The end section of an index finger is wanted, for a child's hand that is closed by a cord and opened by an elastic. It pinches pencils against a thumb.

Datum: the joint pin's axis, at the middle of the section below; x to the thumb, y to the back, z to the fingertip.
- The section below ends in a tongue 8 wide, rounded to 3.5, free on a 3 × 17 steel pin that this part carries. Beside the tongue its outline is x ±9.5, y -7.6 to 7.5. Its front slopes down 40 degrees from the pin and its back is level. On both sides of the tongue it is hollowed to a radius of 3.9 round the pin, as room for what turns there.
- Range: 80 degrees forward from straight, with a stop at each end.
- The 0.5 mm cord should run 4.1 mm from the pin with the joint closed. The 1.5 mm elastic arches over the back.
- Both end in this part, and we must be able to retie them.
- The finger ends within 35 mm of the pin.

The cord pulls up to 19 N; the fingertip pushes little more than 1 N. Sweat and washing; 40 yearly.

Two cords must end here within 31 mm, so the knot comes first. A pocket 4.6 mm wide opens at the finger's back, 15.5 from the pin, and a 2.6 mm crossbar in it takes both cords. At 19 N across 4.6 mm the bar sees 19 × 4.6 / 4 / 1.73 = 13 MPa from the closing cord, and the knots stay in reach.

Powder-printed PA12 suits the curved, scaled shape. It is built on its side. Beyond the pocket the tip is hollow behind walls of 2 mm, which thin to about 1.5 where the back slopes, and the powder leaves by the pocket.

Two cheeks stand 0.3 mm off the tongue on each side. They are reamed in line to 2.96, so the pin sits tight here and the tongue turns on it. The front face slopes 40 degrees to match the other, which closes the notch at 80; the level back is the straight stop.

The cord enters over a lip of 1.7 mm radius, so its middle bends at about 2 mm. The fingertip curves toward the palm, to meet the thumb, and has a shallow crease across it.

The model, in FreeCAD:

```python
"""Index tip."""

import math
import FreeCAD as App
import Part
from FreeCAD import Vector

PLAY = 0.3  # each side of a sliding or swinging piece
BARREL_GAP = 0.4  # round a hinge barrel
LEAD_IN = 0.4
FAR = 150  # reach of a cut that runs out of the piece
TIGHT_BORE = 2.96
CORD_D, CORD_HOLE, LIP_WIDE, LIP_PAST = 0.5, 1.6, 1.4, 30
ELASTIC_HOLE = 2.2
JOINT_R, JOINT_BACK, TONGUE = 3.5, 7.5, 8
JOINT_BEVEL = 40  # each face of the notch at a middle joint
JOINT_ARM = 4.1
JOINT_LIP = 2
JOINT_GROOVE = 2.5
RAMP_LONG = 8.5
ELASTIC_DEEP = 2.4
POCKET_Z, POCKET_LONG, POCKET_MORE, POCKET_WIDE, POCKET_DEEP, KNOT_BAR = 15.5, 7, 2.5, 4.6, 5.5, 2.6
HOLLOW_WALL = 2
CREASE_AT, CREASE_DEEP, CREASE_SPREAD = 0.45, 0.8, 2.5  # the soft fold across each tip, at that share of its length
FINGERS = {  # place along the knuckle pin, length of the base section, height of the escape hole, depth of the tip's dome
    "index": (22, 47, 19, 7)}
FINGER_ROWS = {  # z, left, right, front, back, fullness
    "index": [(-7, -10.5, 10.5, -11, 8, 3.4), (6, -10, 11, -13.5, 8, 3.2), (24, -8, 12.5, -14.5, 8, 2.7), (38, -6.5, 13, -10, 8, 2.6), (48, -6, 13, -7.5, 7.5, 2.6),
              (56, -5, 12.5, -8.5, 6.5, 2.3), (64, -4.5, 12, -10.5, 4, 2.2), (71, -2, 12, -14, -0.5, 2.2)],
}


def polar(radius, angle):
    return radius * math.cos(math.radians(angle)), radius * math.sin(math.radians(angle))


def faired(rows, count):
    """Rows at even steps, on curves that pass through the given ones and never overshoot them."""
    steps = [math.hypot(b[0] - a[0], max(abs(v - u) for u, v in zip(a[1:5], b[1:5]))) for a, b in zip(rows, rows[1:])]
    rates = [[(v - u) / h for u, v in zip(a, b)] for a, b, h in zip(rows, rows[1:], steps)]
    slopes = [rates[0], *([2 * p * q / (p + q) if p * q > 0 else 0 for p, q in zip(a, b)] for a, b in zip(rates, rates[1:])), rates[-1]]
    starts, out = [0], []
    for step in steps:
        starts.append(starts[-1] + step)
    for i in range(count):
        s = i * starts[-1] / (count - 1)
        k = max(j for j in range(len(steps)) if starts[j] <= s)
        t, h = (s - starts[k]) / steps[k], steps[k]
        out.append([(1 + 2 * t) * (1 - t) ** 2 * a + t * (1 - t) ** 2 * h * p + t * t * (3 - 2 * t) * b + t * t * (t - 1) * h * q
                    for a, b, p, q in zip(rows[k], rows[k + 1], slopes[k], slopes[k + 1])])
    return out


def row_at(rows, z):
    fine = faired(rows, 200)
    a, b = next((a, b) for a, b in zip(fine, fine[1:]) if b[0] >= z)
    return [u + (v - u) * (z - a[0]) / (b[0] - a[0]) for u, v in zip(a, b)]


def inset(row, wall):
    z, left, right, front, back, fullness = row
    return z, left + wall, right - wall, front + wall, back - wall, fullness


def domed(rows, depth):
    """The rows, closed by a dome that carries on the lean of the last two."""
    (z0, *before), (z, left, right, front, back, fullness) = rows[-2:]
    x, y = (left + right) / 2, (front + back) / 2
    lean = (y - (before[2] + before[3]) / 2) / (z - z0)
    cap = []
    for angle in (20, 38, 55, 70, 84):
        size, rise = polar(1, angle)
        shift = y + lean * depth * rise / 2
        cap.append((z + depth * rise, x + (left - x) * size, x + (right - x) * size, shift + (front - y) * size, shift + (back - y) * size, fullness))
    return [*rows, *cap]


def ring(row, count=20, swells=()):
    """Points round one row; swells raise its front."""
    z, left, right, front, back, fullness = row
    middle, points = Vector((left + right) / 2, (front + back) / 2, z), []
    for k in range(count):
        c, s = polar(1, 140 + 360 * k / count)
        full = (abs(c) ** fullness + abs(s) ** fullness) ** (-1 / fullness)
        p = middle + Vector((right - left) / 2 * full * c, (back - front) / 2 * full * s, 0)
        facing = min(max(0.15 - 1.6 * s, 0), 1)
        rise = sum(high * math.exp(-((p.x - x) / across) ** 2 - ((z - level - slant * (p.x - x)) / along) ** 2) for x, level, high, across, along, slant in swells)
        points.append(p - Vector(0, rise * facing ** 2 * (3 - 2 * facing), 0))
    return points


def spline(points, start, end):
    """A cubic spline through six points at even parameters, with the given end derivatives."""
    first, last = points[0] + start / 3, points[5] - end / 3
    weights = [7 / 12, 2 / 3, 2 / 3, 7 / 12]
    inner = [points[1] - first / 4, points[2], points[3], points[4] - last / 4]
    for k in range(1, 4):
        share = 1 / 6 / weights[k - 1]
        weights[k] -= share / 6
        inner[k] = inner[k] - inner[k - 1] * share
    inner[3] = inner[3] / weights[3]
    for k in (2, 1, 0):
        inner[k] = (inner[k] - inner[k + 1] / 6) / weights[k]
    curve = Part.BSplineCurve()
    curve.buildFromPolesMultsKnots([points[0], first, *inner, last, points[5]], [4, 1, 1, 1, 1, 4], [0, 1, 2, 3, 4, 5], False, 3)
    return curve.toShape()


def lofted(rings):
    """A solid through rings of points; each ring is four splines that meet smoothly."""
    wires = []
    for ring_points in rings:
        quarter, points = len(ring_points) // 4, ring_points + ring_points[:3]
        ways = [((points[k + 1] - ring_points[k - 1]) * 8 - (points[k + 2] - ring_points[k - 2])) / 12 for k in range(0, len(ring_points) + 1, quarter)]
        wires.append(Part.Wire([spline(points[k * quarter:(k + 1) * quarter + 1], ways[k], ways[k + 1]) for k in range(4)]))
    return Part.makeLoft(wires, True, False, False, 8)


def finger_skin(name):
    _, length, _, dome = FINGERS[name]
    z = length + CREASE_AT * (FINGER_ROWS[name][-1][0] + dome - length)
    crease = (centre_x(name, z), z, -CREASE_DEEP, FAR, CREASE_SPREAD, 0)
    return lofted([ring(r, swells=[crease]) for r in faired(domed(FINGER_ROWS[name], dome), 42)])


def rod(a, b, d):
    return Part.makeCylinder(d / 2, (b - a).Length, a, b - a)


def lead_in(mouth, inward, d, over=0.1):
    """The chamfer at a bore's mouth; it begins so far over the face."""
    return Part.makeCone(d / 2 + LEAD_IN + over, d / 2 - 0.1, LEAD_IN + 0.1 + over, mouth - inward * over, inward)


def prism(corners, half):
    """A polygon of y and z, extruded to both sides of the YZ plane."""
    points = [Vector(-half, y, z) for y, z in corners]
    return Part.Face(Part.makePolygon(points + points[:1])).extrude(Vector(2 * half, 0, 0))


def sector(start, end, barrel, half, reach=FAR):
    """What lies between two angles about a hinge, outside its barrel."""
    wedge = prism([(0, 0), *(polar(reach, start + (end - start) * k / 6) for k in range(7))], half)
    return wedge.cut(rod(Vector(-half - 1, 0, 0), Vector(half + 1, 0, 0), 2 * barrel))


def ramp(back):
    """The open groove in which an elastic dives from a joint into its tunnel."""
    floor = back - ELASTIC_DEEP - ELASTIC_HOLE / 2 - 0.1
    corners = [(back + 3, -1), (back, -1), (back - 0.3, 1), (floor, RAMP_LONG - 1.5), (floor, RAMP_LONG), (back + 3, RAMP_LONG)]
    return prism(corners, ELASTIC_HOLE / 2 + 0.1)


def on_lip(arm, bevel, radius, angle=0):
    """The cord's y and z on a lip: at angle 0 it runs along the digit, and at -bevel it leaves the notch's face squarely."""
    (y, z), (dy, dz) = polar(arm + radius, 180 - bevel), polar(radius, angle)
    return y + dy, z + dz


def lip(arm, bevel, radius, barrel, cord=CORD_D):
    """The mouth of a cord's way: a slot with a round lip, which runs out in a groove on the barrel."""
    line, top = on_lip(arm, bevel, radius)[0], on_lip(arm, bevel, radius, LIP_PAST)[1]
    arc = [on_lip(arm + cord * 0.6, bevel, radius - cord * 0.6, angle) for angle in (-bevel - 20, 0, LIP_PAST)]
    corners = [arc[-1], (arc[-1][0], top + 0.3), (line + CORD_HOLE * 0.6, top + 0.3), (line + CORD_HOLE * 0.6, -barrel), (-arm - radius, -barrel), arc[0]]
    half = LIP_WIDE / 2
    round_edge = Part.Arc(*(Vector(-half, y, z) for y, z in arc)).toShape()
    straight = Part.makePolygon([Vector(-half, y, z) for y, z in corners])
    slot = Part.Face(Part.Wire([round_edge, *straight.Edges])).extrude(Vector(LIP_WIDE, 0, 0))
    return slot.cut(rod(Vector(-half - 1, 0, 0), Vector(half + 1, 0, 0), 2 * barrel))


def behind_lip(arm, bevel, radius):
    """Where the round way begins."""
    return Vector(0, on_lip(arm, bevel, radius)[0], on_lip(arm, bevel, radius, LIP_PAST)[1])


def cheek_end(bevel, back, half, arm):
    """The cuts for the lower end of a tip section: two cheeks that hold the pin."""
    slot = TONGUE / 2 + PLAY
    inward = Vector(-1, 0, 0)
    return [
        sector(180 - bevel, 360, JOINT_R, 40),
        rod(Vector(slot, 0, 0), Vector(-slot, 0, 0), 2 * (JOINT_R + BARREL_GAP)),
        rod(Vector(-20, 0, 0), Vector(20, 0, 0), TIGHT_BORE),
        lip(arm, bevel, JOINT_LIP, JOINT_GROOVE),
        ramp(back),
        lead_in(Vector(-slot, 0, 0), inward, TIGHT_BORE),
        lead_in(Vector(half, 0, 0), inward, TIGHT_BORE, 0.6),
    ]


def knot_pocket(part, x, z, y0, y1, bar_y):
    """A pocket with a crossbar, round which the cords are tied; beyond the bar it opens into the hollow."""
    pocket = Part.makeBox(POCKET_WIDE, y1 - y0, POCKET_LONG + POCKET_MORE, Vector(x - POCKET_WIDE / 2, y0, z - POCKET_LONG / 2))
    pocket = pocket.makeFillet(1.2, [e for e in pocket.Edges if abs(e.Length - (y1 - y0)) < 1e-6])
    bar = rod(Vector(x - POCKET_WIDE / 2 - 0.5, bar_y, z), Vector(x + POCKET_WIDE / 2 + 0.5, bar_y, z), KNOT_BAR)
    return part.cut(pocket).fuse(bar)


def centre_x(name, z):
    row = row_at(FINGER_ROWS[name], z)
    return (row[1] + row[2]) / 2


def joint_of(name):
    """The middle joint, in the base section's frame."""
    length = FINGERS[name][1]
    return Vector(centre_x(name, length), 0, length)


def pocket_x(name):
    length = FINGERS[name][1]
    return centre_x(name, length + POCKET_Z) - centre_x(name, length)


def tip_cord(x, arm=JOINT_ARM, bevel=JOINT_BEVEL):
    start = behind_lip(arm, bevel, JOINT_LIP)
    return start, Vector(x, start.y, POCKET_Z - 2)


def tip_tunnel(x, back=JOINT_BACK):
    return Vector(0, back - ELASTIC_DEEP - 0.5, RAMP_LONG), Vector(x, back - ELASTIC_DEEP - 1.9, POCKET_Z - 2)


def channel(a, b, d, over=1):
    """A straight way that runs a little past both ends."""
    step = (b - a).normalize() * over
    return rod(a - step, b + step, d)


def tip_hollow(rows, dome, joint_z=0):
    """A tip is hollow from its knot pocket on; the powder leaves by the pocket."""
    start, end = joint_z + POCKET_Z + KNOT_BAR, rows[-1][0]
    inner = [inset(row, HOLLOW_WALL) for row in (*(row_at(rows, start + (end - start) * k / 3) for k in range(3)), rows[-1])]
    return lofted([ring(r) for r in faired(domed(inner, dome - HOLLOW_WALL), 12)])


name = "index"

x, (_, length, _, dome) = pocket_x(name), FINGERS[name]
joint = joint_of(name)
tip = finger_skin(name).translated(joint * -1)
tools = cheek_end(JOINT_BEVEL, JOINT_BACK, row_at(FINGER_ROWS[name], length)[2] - joint.x, JOINT_ARM)
tools += [rod(*tip_cord(x), CORD_HOLE), channel(*tip_tunnel(x), ELASTIC_HOLE, 0.5)]
tools.append(tip_hollow(FINGER_ROWS[name], dome, length).translated(joint * -1))
for tool in tools:
    tip = tip.cut(tool)
tip = knot_pocket(tip, x, POCKET_Z, -POCKET_DEEP, 12, -0.5)

result = tip.removeSplitter()
Part.show(result)
```
